Needed: the spur gear at the end of a short shaft in a robot's wrist. Two of them, joined by an idler, pass the drive from one shaft to the next at equal speed. Heights are from the outer face of the shaft's taper roller bearing.

- Shaft: 20 mm k5 (drawn at 20.01 mm) for a press fit, reaching to 29.4 mm, with a 6 x 6 x 28 mm key. An end washer draws the gear against the bearing's inner ring.
- Bearing housing: a 42 mm bore up to 9 mm, and a flange 82 mm across ending there. Four screw heads on a 72 mm circle, 7 mm across, rise to 13 mm.
- Idler: module 2, 29 teeth, 20° pressure angle, from 11 to 31 mm, at 58 mm centre distance. Backlash 0.08 mm.
- Torque is 45 N m at peak, in both directions, at about 1,500 rpm, in grease.
- Total for a year: 400.

Equal speed at 58 mm centres gives 29 teeth, like the idler, and 62 mm over the tips. That passes the housing's screw heads by 1.5 mm.

The tooth force is 45 / 0.029 = 1,550 N. On 18 mm of face width the teeth bend at about 120 MPa (Lewis form factor 0.36). The drive reverses and its play shows at the tool, so the gear is hobbed from 16MnCr5 and case-hardened, and its flanks and bore are ground.

The teeth start at 12 mm, 3 mm above the flange, and end at 30. The idler is thus wider by 1 mm at each side, and small errors in height don't shorten the contact. Below the teeth a hub of 32 mm reaches down inside the housing's bore and presses on the bearing's inner ring. Over the keyway, 2.8 mm deep, it keeps a wall of 3.2 mm.

The gear stands 0.6 mm past the shaft's end, so the washer clamps it and not the shaft.

CAD program (build123d, mm):

```python
"""Side gear."""

import math
from collections import namedtuple
from build123d import *

TOP = Plane.XY
FRONT = Plane.YZ
LEAD = 0.8  # lead-in of bores and spigots
EDGE = 0.5  # chamfer of turned corners
JOURNAL = 0.01  # the gear's bore is this much under 20 mm (M7), for a press fit on a shaft as much over (k5)
BACKLASH = 0.08
Thread = namedtuple("Thread", "pitch clear head sink")  # clearance hole, head and counterbore
METRIC = {3: Thread(0.5, 3.4, 5.5, 6.5), 4: Thread(0.7, 4.5, 7, 8), 5: Thread(0.8, 5.5, 8.5, 10), 6: Thread(1, 6.6, 10, 11), 8: Thread(1.25, 9, 13, 15),
          10: Thread(1.5, 11, 16, 18), 12: Thread(1.75, 13.5, 18, 20), 16: Thread(2, 17.5, 24, 26), 20: Thread(2.5, 22, 30, 33), 30: Thread(2, 33, 46, 50)}
Spot = namedtuple("Spot", "d top floor at core", defaults=((0, 0), 0))  # a round flat, about a cored hole
Bore = namedtuple("Bore", "d top floor at core", defaults=((0, 0), 0))  # a seat with a lead-in
Spigot = namedtuple("Spigot", "d top floor out at", defaults=((0, 0),))  # a pilot and the flat round it
Deep = namedtuple("Deep", "d top floor at core")  # a seat too deep for an end mill, with a cast lead-in
Slot = namedtuple("Slot", "d top floor out at", defaults=((0, 0),))  # round a rim, in to that diameter
Eased = namedtuple("Eased", "d top floor at", defaults=((0, 0),))  # a bore's mouth, rounded over that depth
Pad = namedtuple("Pad", "w h top floor at")  # a four-sided flat
Drilled = namedtuple("Drilled", "points d top floor")
Faced = namedtuple("Faced", "points d top floor")  # spot faces
Backfaced = namedtuple("Backfaced", "points d top floor")  # spot faces on the far side, cut through their holes
Pointed = namedtuple("Pointed", "points d top floor")  # blind, and ends in the drill's point
Sunk = namedtuple("Sunk", "points m top seat floor")  # counterbored for a cap screw
Tapped = namedtuple("Tapped", "points m top depth")
Pinned = namedtuple("Pinned", "points d top floor")  # reamed in a jig, down to the drill's point
PAD_CORNER = 10
Bearing = namedtuple("Bearing", "bore outside width")
Key = namedtuple("Key", "width height length depth hub")  # DIN 6885 A; its depths in shaft and hub
Gear = namedtuple("Gear", "module teeth start end backlash", defaults=(BACKLASH,))
Turned = namedtuple("Turned", "outside inside", defaults=((),))  # steps of (diameter, from, to)


def polar(radius, angle):
    return radius * math.cos(math.radians(angle)), radius * math.sin(math.radians(angle))


def moved(points, by):
    return [(x + by[0], y + by[1]) for x, y in points]


def ahead(point, distance, angle):
    return moved([point], polar(distance, angle))[0]


B32004 = Bearing(20, 42, 15)


def outline(points):
    """A face within straight lines; a third number rounds that corner."""
    with BuildSketch() as sketch:
        Polygon(*[p[:2] for p in points], align=None)
        for p in points:
            if len(p) == 3:
                fillet(sketch.vertices().sort_by_distance((p[0], p[1], 0))[0], p[2])
    return sketch.sketch


def curved(*runs):
    """A face within runs of points, each joined to the next: two points make a line, three an arc, more a spline."""
    with BuildSketch() as sketch:
        with BuildLine():
            for run, following in zip(runs, runs[1:] + runs[:1]):
                if len(run) > 1:
                    {2: Line, 3: ThreePointArc}.get(len(run), Spline)(*run)
                if math.dist(run[-1], following[0]) > 1e-6:
                    Line(run[-1], following[0])
        make_face()
    return sketch.sketch


def disc(d, at=(0, 0)):
    return Pos(at) * Face(Wire.make_circle(d / 2))


def rounded(w, h, radius, at=(0, 0)):
    with BuildSketch() as sketch:
        with Locations(at):
            RectangleRounded(w, h, radius)
    return sketch.sketch


def oblong(length, width, at=(0, 0), angle=0):
    with BuildSketch() as sketch:
        with Locations(at):
            SlotOverall(length, width, rotation=angle)
    return sketch.sketch


def prism(sketch, side, start, end, mode=Mode.ADD, taper=0):
    """Extrudes a sketch that lies on a side's plane from one height to another."""
    return extrude(side.offset(start) * sketch, abs(end - start), dir=side.z_dir * math.copysign(1, end - start), taper=taper, mode=mode)


def spun(points, side=TOP, at=(0, 0), mode=Mode.ADD):
    """Revolves an outline of (radius, height) about a side's normal."""
    place = Plane(side.from_local_coords((*at, 0)), x_dir=side.x_dir, z_dir=side.z_dir)
    section = outline(points) if isinstance(points, list) else points
    return revolve(place.location * Plane.XZ.location * section, Axis(place.origin, place.z_dir), mode=mode)


def drill_depth(hole):
    """Full-diameter depth of a blind hole, to below its thread or reamed length."""
    return hole.depth + (3 * METRIC[hole.m].pitch if isinstance(hole, Tapped) else 2)


def reamer_drill(d):
    return d - (0.2 if d <= 13 else 0.5)


def hole_steps(hole):
    """The (diameter, from, to) steps of a hole, from its mouth down."""
    if isinstance(hole, (Drilled, Faced, Backfaced)):
        return [(hole.d, hole.top, hole.floor)]
    if isinstance(hole, Sunk):
        return [(METRIC[hole.m].sink, hole.top, hole.seat), (METRIC[hole.m].clear, hole.seat, hole.floor)]
    d, pilot = (hole.m, round(hole.m - METRIC[hole.m].pitch + 0.001, 1)) if isinstance(hole, Tapped) else (hole.d, reamer_drill(hole.d))
    return [(d, hole.top, hole.top - hole.depth), (pilot, hole.top - hole.depth, hole.top - drill_depth(hole))]


def removed(feature):
    """The solids that a feature takes away, on its side's plane."""
    f = feature
    with BuildPart() as tool:
        if isinstance(f, Pad):
            prism(rounded(f.w, f.h, PAD_CORNER), TOP, f.floor, f.top)
        elif isinstance(f, (Spot, Deep)):
            prism(disc(f.d), TOP, f.floor, f.top)
        elif isinstance(f, Slot):
            prism(disc(f.out) - disc(f.d), TOP, f.floor, f.top)
        elif isinstance(f, Eased):
            r = f.top - f.floor
            spun(curved([ahead((f.d / 2 + r, f.floor), r, a) for a in (180, 135, 90)], [(0, f.top), (0, f.floor)]))
        elif isinstance(f, Bore):
            spun([(0, f.floor), (f.d / 2, f.floor), (f.d / 2, f.top - LEAD), (f.d / 2 + LEAD, f.top), (0, f.top)])
        elif isinstance(f, Spigot):
            spun([(f.d / 2, f.floor), (f.out / 2, f.floor), (f.out / 2, f.top), (f.d / 2 - LEAD, f.top), (f.d / 2, f.top - LEAD)])
        elif isinstance(f, (Pointed, Pinned)):
            spun([(0, f.top), (f.d / 2, f.top), (f.d / 2, f.floor), (0, f.floor - 0.3 * f.d)])
        else:
            steps = hole_steps(f)
            spun([(0, f.top), *[(d / 2, z) for d, *ends in steps for z in ends], (0, steps[-1][2])])
    return [Pos(p) * tool.part for p in (f.points if hasattr(f, "points") else [f.at])]


def machine(sides):
    """Cuts the features of each side from the part in hand."""
    for side, features in sides:
        for feature in features:
            add([side.location * solid for solid in removed(feature)], mode=Mode.SUBTRACT)


def recesses(steps, inside=False):
    """Which steps lie deeper than both their neighbours."""
    way = -1 if inside else 1
    return [k for k in range(1, len(steps) - 1) if way * steps[k][0] < min(way * steps[k - 1][0], way * steps[k + 1][0])]


def contour(steps, inside=False):
    """The (diameter, z) corners of a row of steps, chamfered wherever metal stands out, but not at grooves."""
    way, grooves, points = (-1 if inside else 1), recesses(steps, inside), []
    for k, (d, start, end) in enumerate(steps):
        sharp = [0 <= other < len(steps) and (other in grooves or way * (d - steps[other][0]) < 4 * EDGE) for other in (k - 1, k + 1)]
        points += [(d, start)] if sharp[0] else [(d - way * 2 * EDGE, start), (d, start + EDGE)]
        points += [(d, end)] if sharp[1] else [(d, end - EDGE), (d - way * 2 * EDGE, end)]
    return points


def turn(shape):
    """Revolves a turned shape about z."""
    outer = contour(shape.outside)
    inner = contour(shape.inside, True) if shape.inside else [(0, outer[0][1]), (0, outer[-1][1])]
    spun([(d / 2, z) for d, z in outer + inner[::-1]])


def keyseat(d, middle, key):
    """A closed keyseat on the +x side of a shaft along z."""
    prism(oblong(key.length, key.width, (0, middle), 90), FRONT, d / 2 - key.depth, d / 2 + 1, Mode.SUBTRACT)


def keyway(d, start, end, key):
    """A keyway on the +x side of a bore along z."""
    reach, half = d / 2 + key.hub, key.width / 2
    prism(outline([(0, -half), (reach, -half), (reach, half), (0, half)]), TOP, start, end, Mode.SUBTRACT)


def flank(module, teeth, backlash=BACKLASH):
    """(radius, half the tooth's angle) at the root, base, middle and tip of a 20 degree involute tooth."""
    pitch, pressure = module * teeth / 2, math.radians(20)
    base, root, tip = pitch * math.cos(pressure), pitch - 1.25 * module, pitch + module

    def half(r):
        rolled = math.acos(min(base / r, 1))
        return math.degrees((math.pi * module - backlash) / (4 * pitch) + math.tan(pressure) - pressure - math.tan(rolled) + rolled)

    low = max(base, root + 0.3 * module)
    return [(root, half(low) + math.degrees(0.15 * module / root)), *[(r, half(r)) for r in (low, (low + tip) / 2, tip)]]


def cut_teeth(gear):
    """Cuts the gaps of a spur gear; a tooth stands on +x."""
    step, side = 360 / gear.teeth, flank(gear.module, gear.teeth, gear.backlash)
    near, far = [polar(r, a) for r, a in side], [polar(r, step - a) for r, a in side]
    gap = curved([far[0], near[0]], near[1:], [polar(side[-1][0] + 2, step / 2)], far[:0:-1])
    extrude([face for k in range(gear.teeth) for face in (Pos(0, 0, gear.start) * Rot(0, 0, k * step) * gap).faces()], gear.end - gear.start, dir=(0, 0, 1), mode=Mode.SUBTRACT)


def tip_d(gear):
    return gear.module * (gear.teeth + 2)


SIDE_GEAR = Gear(2, 29, 12, 30)
HOLDER_TIP = -50  # inner end of the bearing housing, from the apex of the mitre gear at the shaft's other end


def stack(*steps, start=0):
    """Steps of (diameter, from, to) out of (diameter, length)."""
    ends = [start + sum(length for _, length in steps[:k]) for k in range(len(steps) + 1)]
    return tuple((d, ends[k], ends[k + 1]) for k, (d, _) in enumerate(steps))


def turned_piece(shape, keyseats=(), sides=()):
    with BuildPart() as piece:
        turn(shape)
        for seat in keyseats:
            keyseat(*seat)
        machine(sides)
    return piece.part


SMALL_SHIM = Bearing(20, 28, 0.5)
Mitre = namedtuple("Mitre", "module teeth face hub front back shim")  # front and back: from the apex to the front of its bore and to the shoulder behind it
SMALL_MITRE = Mitre(2.5, 20, 11, 32, 19, -HOLDER_TIP, SMALL_SHIM.width)
MITRE_KEY = Key(6, 6, 28, 3.5, 2.8)
SIDE_WIDTH = SIDE_GEAR.end - SIDE_GEAR.start
SIDE_BLANK = Turned(stack((SMALL_MITRE.hub, SIDE_GEAR.start), (tip_d(SIDE_GEAR), SIDE_WIDTH)), stack((B32004.bore - JOURNAL, SIDE_GEAR.end)))
SIDE_KEYWAY = (B32004.bore, 0, SIDE_GEAR.end, MITRE_KEY)
shape = SIDE_BLANK
gear = SIDE_GEAR
keyed = SIDE_KEYWAY
sides = ()
keyseats = ()

with BuildPart() as piece:
    add(turned_piece(shape, keyseats))
    cut_teeth(gear)
    if keyed:
        keyway(*keyed)
    machine(sides)

result = piece.part
```
